When a robot's base axis overruns, a steel dog is pushed along an arc-shaped slot, and this part has to catch it softly at the slot's end. The slot has a 66 mm radius on its centre line, is 7 mm wide and 10 deep, and ends in a round eye of 7.5 mm. It is open on top, with 13 mm of free height above it. At rest the dog's flat face, 6 mm wide, stands 39 mm along the arc from the eye's centre. The drive can stall against the part with 157 N m, which is 2.4 kN at this radius, and the part must spring back afterwards. It must stay in place without screws, and one kind should serve both ends of the slot. Each robot takes two, so 3,000 are needed a year.

To give way, bear 2.4 kN and spring back, the part is moulded in a hard TPU, 64 Shore D.

Its body follows the slot's arc, 6 mm wide in a slot of 7 and 10 mm high. Rubber-like material keeps its volume, and the slot is open on top: while the body widens from 6 to 7 mm it also rises, from 10 to about 11.7 mm. Its length falls to (6 ÷ 7)² = 0.73, so it has shortened by about a quarter, or 10 mm. The walls then support its sides, but nothing holds it down: it can go on rising, or arch out of the slot. The stall presses it with 2,400 ÷ (6 × 10) = 40 MPa. These sums don't show that it bears this and springs back. Before the mould is cut, a buffer milled from the same TPU must be pressed with 2.4 kN in an open slot of this size.

The heel is round and 7.6 mm across, 0.1 over the eye, so it presses in and stays. The other end is flat, with 0.5 mm corners, and meets the dog squarely.

The mould parts at half height, with 0.6° of draft each way. Upper and lower halves are therefore alike, and the buffer for the other end of the slot is the same piece turned over.

CAD program (build123d, mm):

```python
"""J1 buffer."""

import math
from collections import namedtuple
from build123d import *

DRAFT = 1.5  # degrees, on castings and covers


def polar(r, degrees, about=(0, 0)):
    return (about[0] + r * math.cos(math.radians(degrees)), about[1] + r * math.sin(math.radians(degrees)))


def lean(height, degrees=DRAFT):
    return abs(height) * math.tan(math.radians(degrees))


def boss(plane, r, height, at=(0, 0), degrees=DRAFT):
    """A round boss that rises from the plane (or sinks, if height is negative) and narrows by its draft."""
    base = Plane(plane.from_local_coords(at), plane.x_dir, plane.z_dir * math.copysign(1, height))
    return Solid.make_cone(r, r - lean(height, degrees), abs(height), base) if degrees else Solid.make_cylinder(r, abs(height), base)


Groove = namedtuple("Groove", "name floor r start sweep width height corners eyes", defaults=(None, None))


def arc_ends(groove):
    return [polar(groove.r, groove.start), polar(groove.r, groove.start + groove.sweep)]


def arc_corners(groove, inset=0):
    """Anticlockwise from the outer corner at its start: the centre, beginning, middle and end of each."""
    (first, last), end, out = groove.corners or (groove.width / 2,) * 2, groove.start + groove.sweep, []
    for angle, r, side, turn in ((groove.start, first, 1, -90), (end, last, 1, 0), (end, last, -1, 90), (groove.start, first, -1, 180)):
        centre = polar(groove.r + side * (groove.width / 2 - r), angle)
        out.append((centre, *(polar(r - inset, angle + turn + on, centre) for on in (0, 45, 90))))
    return out


def arc_slot(groove, inset=0):
    a, b, c, d = (corner[1:] for corner in arc_corners(groove, inset))
    outer, inner = (polar(groove.r + side * (groove.width / 2 - inset), groove.start + groove.sweep / 2) for side in (1, -1))
    arcs = [Edge.make_three_point_arc(*points) for points in (a, (a[2], outer, b[0]), b, c, (c[2], inner, d[0]), d)]
    return Wire(arcs + [Edge.make_line(p[2], q[0]) for p, q in ((b, c), (d, a)) if math.dist(p[2], q[0]) > 0.01])


def arc_pad(pad, degrees=DRAFT):
    """An arc as cast: it narrows by its draft."""
    return Solid.make_loft([pad.floor * arc_slot(pad), pad.floor.offset(pad.height) * arc_slot(pad, lean(pad.height, degrees))], ruled=True)


Stop = namedtuple("Stop", "r angle long deep buffer high")  # the dog's place, length and depth in the groove; the buffer's length and height
STOPS = {"J1": Stop(66, 180, 12, 11, 42.5, 10), "J2": Stop(63.6, 235, 24, 12, 26, 13), "J3": Stop(54.7, 0, 26, 7.5, 22, 8)}
STOP_W = 6
STOP_CORNER = 0.5
STOP_PLAY = 0.5
STOP_EYE = 7.5
BUFFER_TIGHT = 0.1
BUFFER_DRAFT = 0.6


def stop_angle(joint, length):
    return math.degrees(length / STOPS[joint].r)


def buffer_arc(joint):
    """Its upper half, with its gate on +X and its heel at the start."""
    stop = STOPS[joint]
    sweep = stop_angle(joint, stop.buffer - STOP_W / 2 - STOP_PLAY - STOP_CORNER)
    return Groove("buffer", Plane.XY, stop.r, -0.75 * sweep, sweep, STOP_W, stop.high / 2, (STOP_W / 2, STOP_CORNER))


joint = "J1"

arc = buffer_arc(joint)
with BuildPart() as buffer:
    add(arc_pad(arc, BUFFER_DRAFT))
    add(boss(Plane.XY, (STOP_EYE + BUFFER_TIGHT) / 2, arc.height, arc_ends(arc)[0], BUFFER_DRAFT))
    mirror(about=Plane.XY)

result = buffer.part
```
